- Job: inside a prosthetic finger, make the end joint bend when the knuckle bends, and pass a return spring's push to the knuckle.
- Datum: knuckle axis, finger open; X to the fingertip, Z out of the back.
- Rear pin: 2 mm, fixed in a steel block at (3.32, 2.24). Front pin: 2 mm, fixed in a steel hinge at (36.03, −4.57). Both pieces have slits 2 mm wide.
- End joint's own axis: (34, 0).
- Knuckle pin: 3 mm, on the knuckle axis, crossing the block's slit. The knuckle bends 90°.
- Spring: 6 mm outside, 4.6 mm inside, lying round this part in a 6.5 mm bore. Its rear end rests in the finger 10.5 mm from the rear pin. It is 16.6 mm long when open and pushes forward with 8 N, rising to 16 N.
- The spring is slipped on from the rear end.
- Load: 30 N pushing the fingertip back, 31 mm beyond the end joint's axis.
- Wet, greased yearly.
- 1,600 a year.

The pins are 33.4 mm apart. The line between them passes 4.06 mm from the end joint's axis, so 30 N at 31 mm pulls this part with about 230 N.

A flat strip does the job. I laser-cut it from 1.52 mm stainless 304 sheet, which leaves about 0.24 mm on each side in the slits, then drill and ream both eyes to 2.07 mm to run on the pins.

The shank is 2 mm wide: 230/(2 × 1.52) = 76 MPa, about a third of yield. It can't grow much wider: with the knuckle bent 90° its middle line passes 2.79 mm from the knuckle axis, which leaves 2.79 − 1 − 1.5 = 0.29 mm to the knuckle pin. The rear eye clears that pin by 4 − 2.1 − 1.5 = 0.4 mm. The eyes have a 2.1 mm outer radius, so they carry slightly more section than the shank and still pass through the spring.

The spring pushes on a shoulder 6 mm wide, 6.3 mm behind the front pin. Just behind it the strip is 4 mm wide for 2.4 mm, which centres the coil's 4.6 mm inside. Being flat, shoulder and pilot cost only a longer cut.

The model, in CadQuery:

```python
"""Link, drawn flat: the origin is on the rear pin's axis, X runs to the front pin, and Z is the sheet's thickness."""

import math
import cadquery as cq

PIN_FREE = 2.07
LONG = 34
CRANK_R, CRANK_ANGLE = 4, 34
ROCKER_R, ROCKER_ANGLE = 5, -66
LINK_T, LINK_W, LINK_EYE_R = 1.52, 2, 2.1
LINK_SHOULDER, LINK_PILOT = 6.3, (2.4, 4)  # the spring's seat from the front eye; length and width of its pilot
SPRING_D = 6


def polar(r, angle):
    return r * math.cos(math.radians(angle)), r * math.sin(math.radians(angle))


CRANK = polar(CRANK_R, CRANK_ANGLE)
ROCKER = polar(ROCKER_R, ROCKER_ANGLE)


def plate(corners, thickness):
    """A plate whose outline is a polygon through corners (x, y, radius)."""
    body = cq.Workplane("XY").polyline([c[:2] for c in corners]).close().extrude(thickness)
    for x, y, r in corners:
        if r:
            body = body.edges("|Z").edges(cq.selectors.NearestToPointSelector((x, y, thickness / 2))).fillet(r)
    return body


def link_span(length):
    """The link's length between its pins, with the finger open."""
    return math.hypot(length + ROCKER[0] - CRANK[0], ROCKER[1] - CRANK[1])


def link(length):
    span = link_span(length)
    seat, (pilot_l, pilot_w) = span - LINK_SHOULDER, LINK_PILOT
    edge = [(0, LINK_W / 2, 0), (seat - pilot_l - 2, LINK_W / 2, 2), (seat - pilot_l, pilot_w / 2, 1), (seat, pilot_w / 2, 0.2), (seat, SPRING_D / 2, 0.1),
            (seat + 1.3, SPRING_D / 2, 0.6), (seat + 3, LINK_EYE_R - 0.5, 1), (span, LINK_EYE_R - 0.5, 0)]
    shank = plate([*((x, -y, r) for x, y, r in edge), *edge[::-1]], LINK_T)
    pins = [(0, 0), (span, 0)]
    eyes = cq.Workplane("XY").pushPoints(pins).circle(LINK_EYE_R).extrude(LINK_T)
    return (
        shank.union(eyes)
        .edges("|Z")
        .filter(lambda e: math.isclose(abs(e.Center().y), LINK_W / 2, abs_tol=1e-5) and e.Center().x < LINK_EYE_R)
        .fillet(1.5)
        .faces(">Z").workplane(origin=(0, 0, 0))
        .pushPoints(pins)
        .hole(PIN_FREE)
    )


length = LONG

result = link(length)
```
